We need the underside of a cooking pan: the piece that touches the hob and shuts in the pan's aluminium heat spreader.

Take the underside of the pan's floor, at its edge, as zero. The spreader is a disc 4 mm thick below that, 218 mm across at its lower face, and is bonded to your piece over its whole area. Floor and spreader both arch upward by 0.4 mm within radius 107. The floor is flat from there to about radius 110.5, then curves up into the wall. Your piece must meet it there, so that no aluminium is left open.

It must heat on induction as well as on gas and electric plates, and the pan must never rock. It goes through the dishwasher daily, and gets knocked. We build 40,000 pans a year, with one of these on each.

Induction needs a magnetic metal and the dishwasher a stainless one, so the cap is stainless 430. A sheet of 0.5 mm is enough, because the aluminium backs it over its whole bottom. It is a shallow dish, blanked, drawn and restruck.

The bottom follows the spreader's 0.4 mm arch, so the pan stands on a ring near the edge and can't rock on a bulge. The inside corner has a 1 mm radius, twice the sheet, which draws without splitting. The skirt climbs the spreader's 4 mm edge and opens by 3°, so it leaves the tool freely.

At the top the skirt turns outward into a narrow lip, 222 mm across, that lies on the pan's floor just where the flat ends. This closes the aluminium in all round. The contact is narrow, so its tightness over many washes has to be tested.

The part in CadQuery (millimetres):

```python
"""Base cap, standing on z = 0; the underside of the pan's floor, at its edge, lies at z = BASE_H."""

from math import atan, cos, radians, tan
import cadquery as cq

DISC_D, DISC_T = 218, 4  # the core as bonded
CAP_D = 222  # over the lip that lies on the body's floor
CAP_T, CAP_CORNER, CAP_FLARE = 0.5, 1, 3  # sheet, inside radius and the skirt's slope
HOLLOW, HOLLOW_R = 0.4, 107  # all three layers arch up, so that the pan stands on the base's edge
BASE_H = CAP_T + DISC_T
BAND_Z = 123


def hollow(z):
    """The room under a face of the base whose edge lies at height z."""
    slope = atan(HOLLOW / HOLLOW_R)  # of the arch's chord; the arch is level at the axis
    mid_x = HOLLOW_R / (2 * cos(slope))
    mid_z = z + HOLLOW - mid_x * tan(slope / 2)
    return (
        cq.Workplane("XZ")
        .moveTo(0, z + HOLLOW)
        .threePointArc((mid_x, mid_z), (HOLLOW_R, z))
        .lineTo(HOLLOW_R, z - HOLLOW)
        .lineTo(0, z - HOLLOW)
        .close()
        .revolve(360, (0, 0, 0), (0, 1, 0))
    )


def cap_form(out, reach=CAP_D / 2):
    """All that lies over the base cap, grown by `out`: floor, skirt, and the lip out to `reach`."""
    grown = out * tan(radians(45 - CAP_FLARE / 2))
    corner = (DISC_D / 2 + grown, CAP_T - out)
    neck = (DISC_D / 2 + grown + DISC_T * tan(radians(CAP_FLARE)), BASE_H - out)
    start = (0, CAP_T - out)
    half = (
        cq.Sketch()
        .polygon([start, corner, neck, (reach, BASE_H - out), (reach, BAND_Z), (0, BAND_Z), start])
        .vertices(cq.selectors.NearestToPointSelector((*corner, 0)))
        .fillet(CAP_CORNER + out)
        .reset()
        .vertices(cq.selectors.NearestToPointSelector((*neck, 0)))
        .fillet(CAP_CORNER + CAP_T - out)
        .reset()
    )
    form = cq.Workplane("XZ").placeSketch(half).revolve(360, (0, 0, 0), (0, 1, 0))
    return form.cut(hollow(CAP_T - out))


outside, inside = cap_form(CAP_T), cap_form(0)
result = outside.cut(inside)
```
